The microwave window of a plasma reactor is a quartz ring, 110 mm outside, 82 mm inside and 25 mm high, clamped by a 3.1 kN spring between an aluminium base and a copper stage; this part keeps the glass off the metal at each end. On both metal faces a spigot of Ø81.4, 2 mm high, enters the ring's bore, and a groove from Ø91.8 to Ø100.8, 2.3 mm deep, holds an O-ring of 3.53 mm cord that should be squeezed by about 20%. The space inside the O-ring is filled with air, 6 kW at 2.45 GHz passes through the window, the seats stay below 80 °C, and we use 40 a year.

Quartz chips where it bears on metal, so a soft layer has to carry the clamping force, and its thickness also sets the O-ring's squeeze. PTFE suits both: it yields to small unevenness, absorbs little microwave power and stands 80 °C easily.

The pad is a flat ring, laser-cut from 0.5 mm sheet. With the 2.3 mm groove it makes a gland 2.8 mm deep, which squeezes the cord by 0.73 / 3.53 = 21%.

The inside is Ø82, flush with the quartz and 0.3 mm clear of the spigot, which centres it. The outside is Ø90, so the edge stays 0.9 mm short of the groove and can't get under the O-ring.

If the pads took the whole spring force, the pressure would be 3100 / (π/4 × (90² − 82²)) = 2.9 MPa, low enough to keep PTFE from creeping away much.

CAD program (FreeCAD, mm):

```python
"""Window pad."""

import FreeCAD as App
import Part
from FreeCAD import Vector

WINDOW_SEAL = (92, 3.53)
PAD_T = 0.5
QUARTZ = (110, 82, 25)  # it stands in a node of the field

outside = WINDOW_SEAL[0] - 2
inside = QUARTZ[1]
high = PAD_T

ring = Part.makeCylinder(outside / 2, high).cut(Part.makeCylinder(inside / 2, high))

result = ring
Part.show(result)
```
